- Joins a spray gun's mount, a valve and a hood to a robot's tool face.
- Datum: the tool face and its axis, x ahead, y sideways, z up.
- Tool face: eight M5 on a 62 mm circle, the first at 22.5°; two 4 mm pins on the same circle, at 0° and 135°. Angles run from y toward z.
- Hoses come out along the axis through a rubber bush, 20 mm outside and 10 mm long, that must be gripped.
- Below, at z = −56, a round post hangs at x = 53: four M5 threads on a 42 mm circle, tubes down its middle.
- A valve stands at x = 34, y = 32, on two M4 threads 16 mm apart in x. An earth lug needs an M5 thread.
- Hood: 85 mm wide inside, to x = 90 and z = 43. M3 screws each side at (x, z) = (5, 26), (5, −28) and (75, −51).
- Load 6 kg, 150 mm ahead of the face. Wet overspray.
- 200 a year.

Two faces at right angles are needed, one against the robot and one over the post. Extruded angle has both already, so I saw 85 mm lengths of 6061 angle, 10 mm thick, and trim the legs to fit inside the hood. Milling the shape from block would turn most of it into chips.

6 kg acting 145 mm ahead of the middle of the upright leg is 8.5 N m. Across its lowest two M5 holes the leg has 74 × 10 mm left, so that is 8,500 / 1,233 = 7 MPa, with ample reserve for fast moves. The 10 mm also gives the bush its full length of grip and lets the M3 hood screws enter the edges.

One pin has a round hole and the other a slot that points at the first, so the two never bind. A 20 mm hole in the foot passes the tubes into the post. The bracket is tumbled and anodised. That film insulates, so the earth lug's thread and seat, and the post's seat under the foot, are masked first and stay bare: the earth must reach the post and its gun.

CAD program (CadQuery, mm):

```python
"""Tool bracket. The origin lies on the tool face's axis, 96 behind the face: x here is the brief's x plus 96."""

import math
import cadquery as cq

DOWEL_FLOAT = 0.5  # each way along the slot of a dowel that only clocks a joint
DRILL_POINT = 140
PITCH = {3: 0.5}
TAP_DRILL = {3: 2.5}
CLEARANCE = {4: 4.5, 5: 5.5}


def polar(radius, angle, about=(0, 0)):
    return about[0] + radius * math.cos(math.radians(angle)), about[1] + radius * math.sin(math.radians(angle))


def ring(count, pcd, first=0, about=(0, 0)):
    return [polar(pcd / 2, first + k * 360 / count, about) for k in range(count)]


LINE_BUSH_D = 20
BEND_R = 1.5
TOOL_FACE = 96
TOOL_PLATE = 10
TOOL_SCREWS = ring(8, 62, 22.5)
TOOL_DOWELS = [polar(31, angle) for angle in (0, 135)]  # not opposite: the tool fits one way only
DOWEL_D = 4
DOWEL_DEPTH = DOWEL_D + 1
BLOCK_HALF, BLOCK_TOP, BLOCK_FOOT, BLOCK_FRONT, HOOD_THICK = 42.5, 43, -56, 186, 1.5
POST_AT = (149, 0)
POST_SCREWS = ring(4, 42, 45, POST_AT)
VALVE_AT = (130, 32)
VALVE_SCREWS = [(VALVE_AT[0] + side * 8, VALVE_AT[1]) for side in (-1, 1)]
TOOL_EARTH_SCREW = (130, -30)
HOOD_SPOTS = [(TOOL_FACE + TOOL_PLATE / 2, 26), (TOOL_FACE + TOOL_PLATE / 2, -28), (171, BLOCK_FOOT + TOOL_PLATE / 2)]
HOOD_SCREW_D, HOOD_SCREW_LENGTH = 3, 6

part = (
    cq.Workplane("XZ")
    .polyline([
        (TOOL_FACE, BLOCK_FOOT),
        (BLOCK_FRONT - 0.5, BLOCK_FOOT),
        (BLOCK_FRONT - 0.5, BLOCK_FOOT + TOOL_PLATE),
        (TOOL_FACE + TOOL_PLATE, BLOCK_FOOT + TOOL_PLATE),
        (TOOL_FACE + TOOL_PLATE, BLOCK_TOP - BEND_R),
        (TOOL_FACE, BLOCK_TOP - BEND_R),
    ])
    .close()
    .extrude(BLOCK_HALF, both=True)
)

# Tool face: screws and line bush
tool_face = cq.Workplane("YZ", origin=(TOOL_FACE, 0, 0))
part = (
    part.copyWorkplane(tool_face)
    .pushPoints(TOOL_SCREWS)
    .circle(CLEARANCE[5] / 2)
    .pushPoints([(0, 0)])
    .circle(LINE_BUSH_D / 2)
    .cutBlind(TOOL_PLATE)
)

# The slot points at the dowel that centres the joint, so that the two never bind.
along = math.degrees(math.atan2(TOOL_DOWELS[1][1] - TOOL_DOWELS[0][1], TOOL_DOWELS[1][0] - TOOL_DOWELS[0][0]))
part = (
    part.copyWorkplane(tool_face)
    .pushPoints([TOOL_DOWELS[1]])
    .slot2D(DOWEL_D + 2 * DOWEL_FLOAT, DOWEL_D, along)
    .cutBlind(DOWEL_DEPTH)
)

# Dowel hole, with the drill's point beyond the reamed depth
cone = 1 / math.tan(math.radians(DRILL_POINT / 2))
r = DOWEL_D / 2
dowel_hole = (
    cq.Workplane("XY")
    .polyline([(0, 0), (0, r), (DOWEL_DEPTH, r), (DOWEL_DEPTH + 0.6, r - 0.04), (DOWEL_DEPTH + 0.6 + r * cone, 0)])
    .close()
    .revolve(360, (0, 0, 0), (1, 0, 0))
    .translate((TOOL_FACE, *TOOL_DOWELS[0]))
)
part = part.cut(dowel_hole)

# Foot: post, valve and earth screw
part = (
    part.copyWorkplane(cq.Workplane("XY", origin=(0, 0, BLOCK_FOOT)))
    .pushPoints(POST_SCREWS)
    .circle(CLEARANCE[5] / 2)
    .pushPoints([POST_AT])
    .circle(20 / 2)
    .pushPoints(VALVE_SCREWS)
    .circle(CLEARANCE[4] / 2)
    .pushPoints([TOOL_EARTH_SCREW])
    .circle(5 / 2)
    .cutBlind(TOOL_PLATE)
)

# Blind threads for the hood, in both sides
r, core = HOOD_SCREW_D / 2, TAP_DRILL[HOOD_SCREW_D] / 2
depth = math.ceil(HOOD_SCREW_LENGTH - HOOD_THICK + 1.5 * PITCH[HOOD_SCREW_D])
floor = -depth - 2 * PITCH[HOOD_SCREW_D]
blind_tap = (
    cq.Workplane("XY")
    .polyline([(0, 0), (r, 0), (r, -depth), (core, -depth), (core, floor), (0, floor - core * cone)])
    .close()
    .revolve(360, (0, 0, 0), (0, 1, 0))
)
for x, z in HOOD_SPOTS:
    far = blind_tap.translate((x, BLOCK_HALF, z))
    part = part.cut(far).cut(far.mirror("XZ"))

result = part
```
